This is the sheet that a servo motor's stator is stacked from: 98 to a motor, 49 mm high, 9.8 million sheets a year. All sizes are from the motor's axis.

Inside turns a ten-pole rotor, 41 mm across, at 3000 rpm, so the field alternates at 250 Hz. Outside, an aluminium housing bored 73.80 to 73.83 mm is shrunk on while hot and must still grip at 90 °C. Twelve coils, one to a tooth, each have 68 turns of wire 0.68 mm thick. The winding machine lays them in tight layers and needs open space on both sides of the tooth. A moulded insulator sits on each end of every tooth and plugs into the stack with a tab 1.3 mm wide and 2.3 mm long radially, centred at 33.4 mm radius. A 3 mm pin from above reaches down to 36 mm from the axis and clocks the stack. The sheets must hold together before winding.

At 250 Hz a 0.5 mm sheet of M400-50A is thin enough to keep the iron loss moderate, and a progressive die suits millions of sheets.

The winder needs open space, so the ring is a chain. Behind eleven slots the yoke is sheared up to a 0.5 mm hinge at the rim. The twelfth joint is cut right through, with a vee that lines up the ends when the stack is rolled shut. A relief slot, 2 x 0.6 mm, lets each hinge bend over 1.4 mm of length: opening by 30° strains it by 0.25 x 0.52 / 1.4 = 9%.

Teeth are 6 mm wide and the slot mouths 3 mm. The yoke is 4.35 mm behind the middle of a tooth, but only 3.2 mm at the joints, as the slot floors run out to 32.6 / cos 15° = 33.75 mm there; the relief slot takes 0.6 mm of that and leaves 2.6 mm of iron at a hinge. At the twelfth joint a notch runs in 1.1 mm from the rim and leaves 2.1 mm. The bore of 42 mm leaves 0.5 mm to the rotor. The rim is 73.90 to 73.99 mm, which gives the housing 0.07 to 0.19 mm of grip. A half-sheared peg, 1.5 mm across, in each tooth locks sheet to sheet.

The part in CadQuery (millimetres):

```python
"""Stator lamination."""

import math
import cadquery as cq

FRAME = 80
STATOR_SEAT_D = 73.8
PIN_D = 3
PIN_L = 4
SLOTS = 12
SHEET_T = 0.5
STATOR_BORE = 42
SHRINK_FIT = 0.1  # between the smallest stack and the smallest seat
STATOR_D = STATOR_SEAT_D + SHRINK_FIT
TOOTH_W, SHOE_R, YOKE_R = 6, 22, 32.6
SLOT_MOUTH, SLOT_R = 3, 0.4
HINGE_T, HINGE_HOLE, JOINT_VEE = 0.5, 0.6, 0.6
HINGE_L = 2  # the relief is a slot along the rim, so that the hinge bends over a length
JOINT_GAP = 0.02  # the sheared faces touch, and are drawn this far apart
LOCK_D, LOCK_H, STATOR_LOCK_R = 1.5, 0.25, 27  # half-sheared pegs lock each sheet to the next
TAB = (1.4, 2.4)
TAB_R = 33.4


def polar(radius, angle):
    return radius * math.cos(math.radians(angle)), radius * math.sin(math.radians(angle))


def lean(height, angle):
    return height * math.tan(math.radians(angle))


HALF_SLOT = 180 / SLOTS


def slot_side(radius, gap):
    """How far from a tooth's middle one is half a gap short of the slot's middle."""
    return lean(radius, HALF_SLOT) - gap / 2 / math.cos(math.radians(HALF_SLOT))


def slot_corners():
    """One slot beside the tooth that stands along +Y, open to the bore, as (x, y, radius)."""
    inside = STATOR_BORE / 2 - 2
    half = [(slot_side(inside, SLOT_MOUTH), inside, 0), (slot_side(SHOE_R, SLOT_MOUTH), SHOE_R, SLOT_R), (TOOTH_W / 2, SHOE_R, SLOT_R), (TOOTH_W / 2, YOKE_R, SLOT_R)]
    other = [(*polar(math.hypot(x, y), math.degrees(math.atan2(y, -x)) - 2 * HALF_SLOT), r) for x, y, r in half]
    return [*half, (slot_side(YOKE_R, 0), YOKE_R, SLOT_R), *other[::-1]]


def stator_outline():
    """The rim, with the notch that the pin is driven down into."""
    notch = (
        cq.Workplane("XY")
        .box(PIN_D + 0.1, 2 * PIN_L, SHEET_T, centered=(True, True, False))
        .edges("|Z")
        .fillet(0.3)
        .translate((0, FRAME / 2, 0))
    )
    return cq.Workplane("XY").circle(STATOR_D / 2).extrude(SHEET_T).cut(notch)


TEETH = [360 / SLOTS * k for k in range(SLOTS)]
HINGE_R = STATOR_D / 2 - HINGE_T - HINGE_HOLE / 2
HINGE_TURNS = [turn + HALF_SLOT for turn in TEETH]
END_TURN = HINGE_TURNS.pop(SLOTS // 2 - 1)  # between two pairs of coils, so that no wire crosses it
HINGE_CUT = [(0, YOKE_R), (0, HINGE_R - 0.4 * HINGE_HOLE)]
END_CUT = [HINGE_CUT[0], *((x, HINGE_R - JOINT_VEE * k) for x, k in ((0, 3), (JOINT_VEE, 2), (0, 1))), HINGE_CUT[1]]
STATOR_LOCKS = [polar(STATOR_LOCK_R, 90 + turn) for turn in TEETH]


def sheared(cut):
    """The narrow gap along a cut through the yoke."""
    right = [(x + JOINT_GAP / 2, y) for x, y in cut]
    left = [(x - JOINT_GAP / 2, y) for x, y in cut[::-1]]
    return cq.Workplane("XY").polyline(right + left).close().extrude(SHEET_T)


def interlocked(sheet, spots):
    """The sheet with a peg above and a pit below at each spot."""
    pegs = cq.Workplane("XY").pushPoints(spots).circle(LOCK_D / 2).extrude(SHEET_T + LOCK_H)
    pits = cq.Workplane("XY").pushPoints(spots).circle(LOCK_D / 2).extrude(LOCK_H)
    return sheet.union(pegs).cut(pits)


slot = (
    cq.Workplane("XY")
    .polyline([c[:2] for c in slot_corners()])
    .close()
    .extrude(SHEET_T)
    .edges("|Z")
    .filter(lambda e: math.hypot(e.Center().x, e.Center().y) > STATOR_BORE / 2)
    .fillet(SLOT_R)
)
bore = cq.Workplane("XY").circle(STATOR_BORE / 2).extrude(SHEET_T)
tabs = cq.Workplane("XY").polarArray(TAB_R, 0, 360, SLOTS).slot2D(TAB[1], TAB[0]).extrude(SHEET_T)
hinge = cq.Workplane("XY").center(0, HINGE_R).slot2D(HINGE_L, HINGE_HOLE).extrude(SHEET_T)
end = (
    cq.Workplane("XY")
    .center(0, STATOR_D / 2)
    .slot2D(STATOR_D - 2 * HINGE_R + HINGE_HOLE, HINGE_HOLE, 90)
    .extrude(SHEET_T)
)

lamination = stator_outline().cut(bore).cut(tabs)
for tool, turns in (
    (slot, TEETH),
    (hinge.union(sheared(HINGE_CUT)), HINGE_TURNS),
    (end.union(sheared(END_CUT)), [END_TURN]),
):
    for turn in turns:
        lamination = lamination.cut(tool.rotate((0, 0, 0), (0, 0, 1), turn))

result = interlocked(lamination, STATOR_LOCKS)
```
